Background: a disc carries eight tool holders beside a milling machine's work area. Flying chips must not settle on their tapers, or the next tool sits crooked. Design the shield round the disc. Origin: the disc's axis, at the height of the holders' gauge line; the spindle lies to the left.

- Holders sweep a radius of 169. Their tapers rise to 50 and their gripped flanges reach down to −14.
- A 6 mm steel deck above, round with radius 180, has its underside at 57. The shield is carried by it.
- The spindle comes down 150 to the left, through a notch in the deck, and needs 75 clear all round.
- Behind, a bracket 152 wide begins 158 from the axis.
- The cutter works 350 to 950 to the left, level with the disc's axis, with its tip anywhere from 120 below the gauge line to 130 above. Chips come straight from there, and off the guard in front, with coolant; there is no other load.
- 120 a year.

A strip of 2 mm DC01 is laser-cut about 662 x 87 and rolled to an outside radius of 180, flush with the deck's edge, to which it is welded. Powder coat keeps the coolant off.

The inner radius of 178 leaves 9 mm to the passing holders. The strip runs from the deck's underside down to −30, so from the front tapers and gripped flanges are both hidden while the cutters hang free below.

It covers 212 degrees, round the front and the right. On the left it stops 30 degrees short of the spindle's pocket. That end is 89 mm from the spindle's line, outside the 75 it needs. At the back it ends at 62 degrees, about 8 mm beside the bracket. A closed ring would hit both.

This strip alone does not keep chips off the tapers: 148 degrees stay open, on the left and behind. The bracket stands in 58 of them, and the deck's designer is asked for two more pieces that close the rest.

The first is a short strip of the same sheet, about 94 x 87, welded under the deck's edge from 120 to 150 degrees. It is a piece of its own, as the bracket and the spindle's way part it from the long one. It ends about 13 mm beside the bracket and 89 mm from the spindle's line.

The second is a sliding door, about 210 x 180, for the last 60 degrees, at the spindle's pocket. They can't have a fixed wall, and there the cutter throws straight in, so the door closes this gap during cutting. As the bracket bars the way behind, it opens toward the front, over the long strip, for each tool change. It runs just outside the deck's edge and stands from −90 up to 90. A chip thrown straight from 350 away and 120 down that just clears its foot is still at −28 at the farthest taper; with the foot at −30, it would rise past the gauge line 56 behind the door. The top is at 90 as the notch above the pocket stays open: a chip thrown straight from 350 away and 130 up that just clears the door is still at 64 when it has crossed the notch, over the deck's top at 63.

CAD program (OpenSCAD, mm):

```openscad
// Magazine hood.

$fn = 360;

SHEET = 2;
HOOD_R = 180;
HOOD_ZS = [-30, 57];
HOOD_ARC = [-150, 62];  // front and right; the deck's designer is asked for a short strip at the left rear and a door at the spindle's pocket

module hood() {
    rotate([0, 0, HOOD_ARC[0]])
        rotate_extrude(angle = HOOD_ARC[1] - HOOD_ARC[0])
            translate([HOOD_R - SHEET, HOOD_ZS[0]])
                square([SHEET, HOOD_ZS[1] - HOOD_ZS[0]]);
}

hood();
```
